A wall-mounted battery pack, 570 mm wide, 720 high and 138 deep, needs the rear part of its box. We make 2,000 packs a year, indoors, IP20. Positions are from the middle of the width, the bottom and the rear face.

- The cover, 1.2 mm thick, takes the front 36.5 mm. It fits over lips welded inside this part, with 0.4 mm left for paint.
- Rear: M6 bolts at ±40, ±120 and ±200, at heights 15, 321.2 and 630.9, hold the cell frame inside. The top row also holds the wall hanger outside. A resistor has M4 screws at (-200, 652) and (-110, 668).
- Top, 49.5 from the rear: a terminal well, 308 x 71 inside, 75 left; a breaker nose, 45 x 27, 175 right, with flush M3 screws 21.5 before and behind its middle.
- Each side: a handle body, 86 x 36 high, 51 from the rear at height 254, with a stiffener welded round it.
- Cell gas must not leave forward.

The box is large and 2,000 a year is few for a drawing die, so I cut one DC01 sheet by laser and fold up four walls. The corners are welded.

The lips lie on the inner faces of the walls. With 1.2 mm sheet and an outline of 569.2 x 719.2, they end up 0.4 mm inside the cover. The walls are 101 deep, which leaves a 0.5 mm seam.

Thin sheet is enough at the rear. Frame and hanger clamp it between them, so the hanging weight passes through the bolts. Their 7 mm holes give 0.5 mm of play all round.

The breaker has 0.5 mm round its nose and each handle 0.4. A handle opening leaves only 6.6 mm of wall in front of it, hence the stiffeners.

Air enters through 41 slots in the bottom. Warm air and gas leave through 41 more, high in the rear wall and facing the house wall. At 3 mm wide they keep out a 12 mm test finger.

The part in CadQuery (millimetres):

```python
"""Tray. Rear wall and four sides of one sheet; the corners are welded and ground.

x = 0 is the middle of the pack, y = 0 the front of its cover, z = 0 its bottom; the rear face is at y = 138.
"""

import cadquery as cq

THIN = 1.2
CLEAR = {2.5: 2.7, 3: 3.4, 4: 4.5, 5: 5.5, 6: 6.6, 8: 9}  # clearance hole for each thread
WIDTH = 570
HEIGHT = 720
DEPTH = 138
SEAM_Y = 37
COAT_GAP = 0.4  # between cover and lips: two coats of powder, and what the bends stray
CORNER_GAP = 0.2  # between the flanges of tray, cover and well; the welds that close it aren't drawn
TRAY_W, TRAY_H = WIDTH - 2 * COAT_GAP, HEIGHT - 2 * COAT_GAP
ROOF_Z = HEIGHT - COAT_GAP - THIN
SINK_DEPTH = 0.8  # of countersinks in thin sheet
FLAT_HEAD = {2.5: 4.7, 3: 5.6}
VENT_W, VENT_PITCH, VENT_COUNT, VENT_Z = 3, 10, 41, 696
WELL_X, WELL_Y, WELL_L, WELL_W = -75, 88.5, 308, 71
BREAKER_X, BREAKER_W, BREAKER_NOSE = 175, 27, 45
BREAKER_SCREW = 21.5  # from the breaker's middle plane
HANDLE_Y, HANDLE_Z = 87, 254
DISH_MOUTH = (82, 32)
DISH_WALL = 2
DISH_BODY = (DISH_MOUTH[0] + 2 * DISH_WALL, DISH_MOUTH[1] + 2 * DISH_WALL)
DISH_ROOT = 0.4
DISH_OPENING = [size + 2 * DISH_ROOT for size in DISH_BODY]
CELL_T = 64
CELL_L = 280
POLE_PITCH = 240
SEPARATOR_T = 0.5
SWELL_SET = 1.7
LINER_T = 1
PITCH = CELL_T + SEPARATOR_T + SWELL_SET  # of the cells, and of every link
TIER_PITCH = POLE_PITCH + PITCH
TIER_ZS = [169, 169 + TIER_PITCH]
SHELF_LINE = 13
BAY_PLAY = 1.7
SHELVES = [*((z - CELL_L / 2 - LINER_T, -1) for z in TIER_ZS), (TIER_ZS[1] + CELL_L / 2 + LINER_T + BAY_PLAY, 1)]  # web's face, way of the flanges
BOLT_ZS = [z + way * SHELF_LINE for z, way in SHELVES]
REAR_PITCH, BOLT_HOLE = 80, 7
REAR_XS = [REAR_PITCH * (k - 2.5) for k in range(6)]
BYPASS_X = -155
BYPASS_Z = 660
BYPASS_HOLES = [(-45, -8), (45, 8)]
SIDES = (-1, 1)


def channel(plane, width, height, t):
    """The section of a U that stands on its web; sizes are outside."""
    x = width / 2
    return (
        cq.Workplane(plane)
        .moveTo(-x, height)
        .lineTo(-x, 2 * t)
        .tangentArcPoint((-x + 2 * t, 0), relative=False)
        .lineTo(x - 2 * t, 0)
        .tangentArcPoint((x, 2 * t), relative=False)
        .lineTo(x, height)
        .lineTo(x - t, height)
        .lineTo(x - t, 2 * t)
        .tangentArcPoint((x - 2 * t, t), relative=False)
        .lineTo(-x + 2 * t, t)
        .tangentArcPoint((-x + t, 2 * t), relative=False)
        .lineTo(-x + t, height)
        .close()
    )


def folded_box(length, width, height, t):
    """An open box of four flanges on z = 0; the long walls cover the ends of the short ones."""
    walls = cq.Workplane("XY", origin=(0, 0, 2 * t))
    long_walls = walls.rarray(1, width - t, 1, 2).rect(length, t).extrude(height - 2 * t)
    short_walls = (
        cq.Workplane("XY", origin=(0, 0, 2 * t))
        .rarray(length - t, 1, 2, 1)
        .rect(t, width - 2 * (t + CORNER_GAP))
        .extrude(height - 2 * t)
    )
    return (
        channel("YZ", width, height, t)
        .extrude(length / 2 - 2 * t, both=True)
        .union(channel("XZ", length, height, t).extrude(width / 2 - 2 * t, both=True))
        .union(long_walls)
        .union(short_walls)
    )


def rounded(length, width, radius):
    """A rectangle with round corners."""
    return cq.Sketch().rect(length, width).vertices().fillet(radius).reset()


BREAKER_SEATS = [(BREAKER_X, WELL_Y + s * BREAKER_SCREW) for s in SIDES]
REAR_HOLES = [(x, z) for z in BOLT_ZS for x in REAR_XS]
BYPASS_SCREWS = [(BYPASS_X + x, BYPASS_Z + z) for x, z in BYPASS_HOLES]

tray = (
    folded_box(TRAY_W, TRAY_H, DEPTH - SEAM_Y, THIN)
    .rotate((0, 0, 0), (1, 0, 0), 90)
    .translate((0, DEPTH, HEIGHT / 2))
)

well_opening = (
    cq.Workplane("XY", origin=(WELL_X, WELL_Y, ROOF_Z))
    .placeSketch(rounded(WELL_L, WELL_W, 0.6))
    .extrude(THIN)
)
breaker_opening = (
    cq.Workplane("XY", origin=(BREAKER_X, WELL_Y, ROOF_Z))
    .placeSketch(rounded(BREAKER_NOSE + 1, BREAKER_W + 1, 0.6))
    .extrude(THIN)
)
tray = tray.cut(well_opening).cut(breaker_opening)

tray = (
    tray.copyWorkplane(cq.Workplane("XY", origin=(0, 0, ROOF_Z + THIN)))
    .pushPoints(BREAKER_SEATS)
    .cskHole(FLAT_HEAD[3] - 2 * SINK_DEPTH, FLAT_HEAD[3], 90, depth=THIN)
)

handle_openings = (
    cq.Workplane("YZ", origin=(0, HANDLE_Y, HANDLE_Z))
    .placeSketch(rounded(*DISH_OPENING, 3))
    .extrude(TRAY_W / 2, both=True)
)
tray = tray.cut(handle_openings)

rear_holes = (  # for the cell frame
    cq.Workplane("XZ", origin=(0, DEPTH, 0))
    .pushPoints(REAR_HOLES)
    .circle(BOLT_HOLE / 2)
    .extrude(THIN)
)
bypass_holes = (
    cq.Workplane("XZ", origin=(0, DEPTH, 0))
    .pushPoints(BYPASS_SCREWS)
    .circle(CLEAR[4] / 2)
    .extrude(THIN)
)
outlet = (  # outlet for air and vent gas
    cq.Workplane("XZ", origin=(0, DEPTH, VENT_Z))
    .rarray(VENT_PITCH, 1, VENT_COUNT, 1)
    .slot2D(24, VENT_W, 90)
    .extrude(THIN)
)
inlet = (  # air inlet
    cq.Workplane("XY", origin=(0, 68, COAT_GAP))
    .rarray(VENT_PITCH, 1, VENT_COUNT, 1)
    .slot2D(24, VENT_W, 90)
    .extrude(THIN)
)
tray = tray.cut(rear_holes).cut(bypass_holes).cut(outlet).cut(inlet)

result = tray
```
